Please design the front leg of a garden swing's stand; both sides use the same piece, so we need 40,000 a year. Measure heights from the ground and the rest from the upright plane through the beam.

At the top it stands upright in a cradle of the beam, which fits a 40 mm tube: axis 24.5 forward, top at 1,190, cradle down to 1,030. M8 bolts cross it fore and aft at 1,170 and 1,055. The rear leg, also a 40 mm tube, bends at 932 high and 24.5 rearward, then slopes straight to a foot 520 rearward. An M6 bolt, square to that slope, must join both legs at 847 high and 47 rearward.

The foot stands 520 forward. Its socket leans 28 degrees from plumb, takes the leg to 16 mm from the ground point, and has a barb for a 6.6 mm side hole 34 mm from that point. A brace is bolted on sideways with M6, 326 high and 347 forward.

The foot may push with 1,048 N, aimed at the swing axis 1,461 high in the beam's plane. It stands in rain.

To meet the rear leg at 847 mm and still reach a foot 520 mm forward, the leg has to run rearward first and then turn back. It becomes an S with bends of about 28, 84 and 28 degrees, all at 180 mm radius, so one bending tool makes it. Between the first two bends, 97 mm stays straight and most of it lies against the rear leg; the waist bolt passes there.

The tube is S355, 40 × 1.5. The foot's force passes 315 mm from the waist bend, so the worst stress is 1,048 × 315 / 1,683 = 196 MPa, even if rear leg and brace give no help.

All holes lie in straight lengths. The brace hole's centre is the closest, about 10 mm past a bend. They are drilled in a jig after bending: 9 mm for the beam bolts, and 6.6 for the waist, the brace and the foot's barb, which needs one wall only. Powder coat follows.

The model, in FreeCAD:

```python
"""Front leg."""

import FreeCAD as App
import Part
from FreeCAD import Vector
from math import cos, radians, sin, tan

X = Vector(1, 0, 0)
Y = Vector(0, 1, 0)


def way(angle):
    """A direction in the side view: 0 is to the rear, 90 is up."""
    return Vector(0, cos(radians(angle)), sin(radians(angle)))


def at_height(start, direction, z):
    return start + direction * ((z - start.z) / direction.z)


M6_HOLE = 6.6
M8_HOLE = 9
BEAM_TUBE = (40, 2)
LEG_TUBE = (40, 1.5)
LEG_R = LEG_TUBE[0] / 2
LEG_TOP = 1190
LEG_BEND = 180
SPLAY = 28
STANCE = 520
BEAM_R = BEAM_TUBE[0] / 2
BEAM_BOLTS = (1170, 1055)
HOLLOW = 15.5
LEG_Y = BEAM_R + LEG_R - HOLLOW
REARWARD, FORWARD, ACROSS = way(SPLAY - 90), way(-SPLAY - 90), way(SPLAY)
FRONT_SOLE = Y * -STANCE
REAR_KNEE = Vector(0, LEG_Y, (STANCE - LEG_Y) / tan(radians(SPLAY)))
WAIST_BOLT = at_height(REAR_KNEE - ACROSS * LEG_R, REARWARD, 847)
WAIST = at_height(WAIST_BOLT - ACROSS * LEG_R, REARWARD, 670)
SHIN = at_height(FRONT_SOLE, FORWARD, 375)
FRONT_KNEE = WAIST - REARWARD * ((WAIST.y + LEG_Y) / REARWARD.y)
FOOT_SEAT = 16
BARB_HOLE = 34
FRONT_LEG_PATH = [
    Vector(0, -LEG_Y, LEG_TOP),
    FRONT_KNEE,
    WAIST,
    SHIN,
    FRONT_SOLE - FORWARD * FOOT_SEAT,
]
BRACE_BOLT = at_height(SHIN, FORWARD, 326)


def through(points, direction, diameter, size):
    """Cross holes (mouth, direction, diameter, depth) through both walls of a tube."""
    return [(point - direction * (size[0] / 2), direction, diameter, size[0]) for point in points]


FRONT_LEG_HOLES = (
    through([Vector(0, -LEG_Y, z) for z in BEAM_BOLTS], Y, M8_HOLE, LEG_TUBE)
    + through([WAIST_BOLT - ACROSS * LEG_R], ACROSS, M6_HOLE, LEG_TUBE)
    + through([BRACE_BOLT], X, M6_HOLE, LEG_TUBE)
    + [(FRONT_SOLE - FORWARD * BARB_HOLE + X * LEG_R, X * -1, M6_HOLE, LEG_R / 2)]
)


def bent_path(points, radius):
    """A wire of straight runs joined by tangent bends."""
    edges = []
    start = points[0]
    for before, corner, after in zip(points, points[1:], points[2:]):
        back = (before - corner).normalize()
        ahead = (after - corner).normalize()
        half = back.getAngle(ahead) / 2
        bend_start = corner + back * (radius / tan(half))
        bend_middle = corner + (back + ahead).normalize() * (radius / sin(half) - radius)
        bend_end = corner + ahead * (radius / tan(half))
        edges.append(Part.LineSegment(start, bend_start).toShape())
        edges.append(Part.Arc(bend_start, bend_middle, bend_end).toShape())
        start = bend_end
    edges.append(Part.LineSegment(start, points[-1]).toShape())
    return Part.Wire(edges)


def sweep_circle(path, radius):
    circle = Part.makeCircle(radius, FRONT_LEG_PATH[0], Vector(0, 0, -1))
    return path.makePipeShell([Part.Wire([circle])], True, False)


diameter, wall = LEG_TUBE
path = bent_path(FRONT_LEG_PATH, LEG_BEND)

result = sweep_circle(path, diameter / 2).cut(sweep_circle(path, diameter / 2 - wall))

# each drill starts 1 mm before the mouth and runs 1 mm past the depth
for mouth, direction, hole, depth in FRONT_LEG_HOLES:
    drill = Part.makeCylinder(hole / 2, depth + 2, mouth - direction, direction)
    result = result.cut(drill)

Part.show(result)
```
